Under the crucible of our silicon furnace we want 30 kW of extra heat for melting, from a supply of 40 V and 850 A.

The heater bolts onto two electrode tops, 90 mm across, at 310 mm radius, 0 and 180 degrees. Each takes an M36 bolt. Heights are from those tops. The electrodes hardly move, so the heater must absorb its own growth.

Keep 10 mm from everything else:
- a turning shaft, 130 mm across, in the centre;
- the crucible's carrier, down to 40 mm above;
- guard tubes ending 20 mm below;
- two exhaust pipes, 120 mm across (caps 170 mm, from 30 mm up), at 350 mm radius, 135 and 315 degrees;
- the main heater's feet, from 285 mm radius outward at 90 and 270 degrees.

A crucible leak would drip at 380 to 395 mm radius, so stay inside that. Expect 1,600 °C, and argon at 20 mbar. We build 100 a year.

The space is flat and the resistance has to be about 50 milliohms, so this is one long track cut in a 20 mm graphite plate. A router mills it from one side.

The disc is 490 mm across, 20 mm inside the exhaust caps, with a 282 mm bore round the shaft. Slots 12 mm wide leave four arcs, 32 mm wide, and a middle ring. The ring is 16 mm wide because the current splits and passes both ways round it. The track counts as about 2,700 mm: 0.012 x 2,700 / 640 = 0.051 ohm. At 39 V that gives 30 kW and 765 A.

Hot, the plate grows about 5 mm between its bolts. The arcs flex to take this. I estimate 50 N of side push on the electrodes, to be tested.

The lugs are 110 mm wide and cover the electrode tops. Beside the 39 mm bolt hole they keep 71 x 20 mm, over twice the track's section, so the joints run cooler. They end at 365 mm radius, inside the drip.

The model, in build123d:

```python
"""Bottom heater."""

from math import degrees
from build123d import *

DISC_POST_R = 310
BOLT_HOLE = 39
SLOT_W = 12
DISC_D, DISC_T, TRACK_W, LUG_W, LUG_R = 490, 20, 32, 110, 10
GATE_ANGLE = -22  # from each lug to the slot that comes in from the rim
OUTER_SLOT_R = DISC_D / 2 - TRACK_W - SLOT_W / 2
INNER_SLOT_R = OUTER_SLOT_R - TRACK_W - SLOT_W
DISC_BORE = 2 * INNER_SLOT_R - SLOT_W - TRACK_W
DISC_SLOTS = [(r, way * (180 - degrees((TRACK_W + SLOT_W) / r))) for r, way in ((OUTER_SLOT_R, 1), (INNER_SLOT_R, -1))]

arcs = [CenterArc((0, 0), r, 0, sweep) for r, sweep in DISC_SLOTS]
with BuildPart() as heater:
    with BuildSketch() as plate:
        Circle(DISC_D / 2)
        SlotCenterToCenter(2 * DISC_POST_R, LUG_W)
        fillet(plate.vertices().filter_by(lambda v: abs(v.X) < DISC_D / 2 and abs(v.Y) > 1), LUG_R)
        Circle(DISC_BORE / 2, mode=Mode.SUBTRACT)
        with PolarLocations(DISC_D / 2, 2, GATE_ANGLE):
            SlotCenterToCenter(DISC_D - 2 * INNER_SLOT_R, SLOT_W, mode=Mode.SUBTRACT)
        with PolarLocations(0, 2, GATE_ANGLE):
            for arc in arcs:
                SlotArc(arc, SLOT_W, mode=Mode.SUBTRACT)
    extrude(amount=DISC_T)
    with PolarLocations(DISC_POST_R, 2):
        Hole(BOLT_HOLE / 2)

result = heater.part
```
